At the corner of a racing quadcopter, this part shields the motor's base in crashes and is the foot it lands on. Datum: rotor axis at the arm's underside, x outward, z up, in mm.

- Arm: a 3 thick octagonal pad, 28.8 across flats, one corner outward. Its shank, 18 wide, leaves inboard.
- Motor: rests on the arm, 27.9 across; its turning bell starts at z = 8.1.
- Four M3 motor screws from below also hold this part: 16 apart at 45 and 225 degrees, 19 apart at 135 and 315. Heads are 1.65 high.
- Each screw bears through a metal bush, 5 across and 1.5 long, with a flange 7 x 0.5.
- Motor leads drop inboard of x = -14; keep clear.
- Ground: z = -20. Landing load 25 N upward near (13.5, 6.5).
- 6,000 a year; a simple mould.

Crash and landing call for a tough plastic, so this is polycarbonate, injection moulded with 1 degree of draft.

The bush fixes the floor: 1.5 mm of shank and 0.5 mm of flange make it 2 mm, and the flange lies flush in a recess. Screw tension then runs through metal to the arm. A skirt reaching 3.8 mm below the arm just hides the screw heads.

The wall is 1.7 mm thick and stands 0.2 mm off the pad. Its rim slopes up outward at 14 degrees, to about 10.5 mm, so it covers the bell's lower edge where hits come, with 0.8 mm to spare. Where wall meets floor there is a 0.85 mm radius, sunk into the floor so that the arm's sharp edge doesn't ride on it.

The leg stands under the flat beside the outer corner, 3 mm thick at the root and 2.3 mm at the foot. Its window needs the mould's one slide.

CAD program (CadQuery, mm):

```python
"""Guard A."""

import math
import cadquery as cq

ARM_Z = 20
ARM_PAD = 14.4  # from the axis to each flat of the octagonal pad
MOUNT_NARROW, MOUNT_WIDE = 16, 19  # standard 16 x 19 mm M3 motor cross
DRAFT = 1
GUARD_PLAY, GUARD_WALL, GUARD_SKIRT, GUARD_R = 0.2, 1.7, 3.8, 1
GUARD_FLOOR, GUARD_SKIRT_T, GUARD_VENT = 2, 2, 6
GUARD_COVE, COVE_SINK, COVE_RAMP = GUARD_WALL / 2, 0.5, 1.2
BUSH_D = 5
BUSH_FLANGE_T = 0.5
BUSH_RECESS_D = 7.2
BUSH_L = GUARD_FLOOR - BUSH_FLANGE_T
GUARD_MOUTH, GUARD_THROAT = -13, 20  # where it ends inboard, and the angle at which it narrows there
SEAT_THROAT = 15  # the seat narrows less, and leaves the arm's shank free
GUARD_RIM, GUARD_SLOPE = 6.2, 14  # height of the rim at the axis, and its rise outward
GUARD_RIM_PLANE = cq.Plane.XY(origin=(0, 0, GUARD_RIM)).rotated((0, -GUARD_SLOPE, 0))
GUARD_INNER = ARM_PAD + GUARD_PLAY
GUARD_OUTER = GUARD_INNER + GUARD_WALL
SEAT_LAND = 12.4  # from the axis to each flat of the land that the arm's pad lies on
LEG_TURN, LEG_T, FOOT_R = 22.5, 3, 2  # the leg stands under the flat beside the outermost corner
LEG_OUTLINE = [(6.5, -GUARD_SKIRT), (4, -ARM_Z), (-2.5, -ARM_Z), (-6.5, -15), (-13, -GUARD_SKIRT)]
LEG_WINDOW = [(2.5, -5.5), (0, -15.5), (-4.5, -10), (-4.5, -5.5)]


def rounded(points, radius, corners=None):
    """A face with straight edges and rounded corners."""
    return cq.Sketch().polygon([*points, points[0]]).vertices(corners).fillet(radius).reset()


def octagon(flat):
    """Corners of an octagon that points along x, without the inboard one."""
    r = flat / math.cos(math.pi / 8)
    return [(r * math.cos(k * math.pi / 4), r * math.sin(k * math.pi / 4)) for k in range(-3, 4)]


def slope(degrees):
    return math.tan(math.radians(degrees))


MOUNT_HOLES = [(d / 2 * math.cos(math.radians(a)), d / 2 * math.sin(math.radians(a)))
               for a, d in ((45, MOUNT_NARROW), (135, MOUNT_WIDE), (225, MOUNT_NARROW), (315, MOUNT_WIDE))]


def guard_prism(flat, z_flat, lean, z0, z1, mouth, throat=GUARD_THROAT, radius=GUARD_R):
    """An octagonal body from z0 to z1, cut off inboard at mouth. Its flats lie at flat at height z_flat and lean outward going up."""
    sections = []
    for z in (z0, z1):
        grown = (z - z_flat) * slope(lean)
        corners, x = octagon(flat + grown), mouth - grown
        y = corners[-1][1] - (corners[-1][0] - x) * slope(throat)
        sections.append([cq.Vector(*p, z) for p in (*corners, (x, y), (x, -y))])
    low, high = sections
    sides = [(low[k - 1], low[k], high[k], high[k - 1]) for k in range(len(low))]
    faces = [cq.Face.makeFromWires(cq.Wire.makePolygon(points, close=True))
             for points in (low[::-1], high, *sides)]
    body = cq.Workplane(obj=cq.Solid.makeSolid(cq.Shell.makeShell(faces)))
    return body.edges().filter(upright).fillet(radius) if radius else body


def upright(edge):
    return edge.BoundingBox().zlen > 1


def beyond(plane):
    """A block that covers everything on the upper side of a plane."""
    return cq.Workplane(plane).rect(4 * GUARD_OUTER, 4 * GUARD_OUTER).extrude(4 * GUARD_OUTER)


def guard_outside():
    """The guard's outer flats, from the foot up past the rim."""
    return guard_prism(GUARD_OUTER, 0, DRAFT, -ARM_Z - 1, 2 * GUARD_RIM, GUARD_MOUTH)


def guard_seat():
    """The room for the arm's pad, which runs out through the mouth."""
    mouth, ramp = GUARD_MOUTH - 5, math.degrees(math.atan2(COVE_RAMP, COVE_SINK))
    return (
        guard_prism(GUARD_INNER, 0, DRAFT, -COVE_SINK, 2 * GUARD_RIM, mouth, SEAT_THROAT)
        .faces("<Z").edges().fillet(GUARD_COVE)
        .cut(guard_prism(SEAT_LAND, 0, -ramp, -2 * COVE_SINK, 0, mouth, SEAT_THROAT, radius=0))
    )


def leg_plane(x):
    """Parallel to the leg's flat, x from the motor's axis, seen from outside."""
    out = cq.Vector(math.cos(math.radians(LEG_TURN)), math.sin(math.radians(LEG_TURN)), 0)
    return cq.Plane(out * x, cq.Vector(0, 0, 1).cross(out), out)


def leg_window(length):
    return (
        cq.Workplane(leg_plane(GUARD_OUTER - LEG_T - 1))
        .placeSketch(rounded(LEG_WINDOW, 0.6))
        .extrude(length, taper=-DRAFT)
    )


def motor_mount_holes(hand):
    """The vent and the seats of the four bushes. For this guard hand is 1. The other two arms take its mirror image but the same motor, so there the holes are first laid out with hand -1."""
    vent = cq.Workplane().circle(GUARD_VENT / 2).extrude(-GUARD_FLOOR)
    bushes = (
        cq.Workplane()
        .pushPoints([(x, hand * y) for x, y in MOUNT_HOLES])
        .circle(BUSH_D / 2)
        .extrude(-BUSH_L)
    )
    return vent.union(bushes)


def guard_body(hand):
    # what is open under the skirt: all but the leg
    leg = (
        cq.Workplane(leg_plane(0))
        .placeSketch(rounded(LEG_OUTLINE, FOOT_R, "not >Y"))
        .extrude(2 * GUARD_OUTER)
    )
    below = (
        cq.Workplane(origin=(0, 0, -GUARD_SKIRT))
        .rect(4 * GUARD_OUTER, 4 * GUARD_OUTER)
        .extrude(-ARM_Z)
        .cut(leg)
    )

    # room for the screw heads; the leg's flat stays thicker than the skirt
    back = leg_plane(GUARD_OUTER - LEG_T)
    back = cq.Plane(
        back.origin - cq.Vector(0, 0, GUARD_FLOOR),
        back.xDir,
        back.zDir + cq.Vector(0, 0, slope(DRAFT)),
    )
    hollow = (
        guard_prism(GUARD_OUTER - GUARD_SKIRT_T, -GUARD_FLOOR, -DRAFT, -ARM_Z - 2, -GUARD_FLOOR, GUARD_MOUTH + GUARD_WALL, radius=0)
        .cut(beyond(back))
        .edges().filter(upright).fillet(GUARD_R)
        .faces(">Z").edges().fillet(GUARD_COVE)
    )

    recesses = (
        cq.Workplane(origin=(0, 0, -BUSH_L))
        .pushPoints([(x, hand * y) for x, y in MOUNT_HOLES])
        .circle(BUSH_RECESS_D / 2)
        .extrude(-BUSH_FLANGE_T)
    )
    return (
        guard_outside()
        .cut(beyond(GUARD_RIM_PLANE))
        .cut(guard_seat())
        .cut(hollow)
        .cut(below)
        .cut(leg_window(LEG_T + 2))
        .cut(motor_mount_holes(hand))
        .cut(recesses)
    )


result = guard_body(1)
```
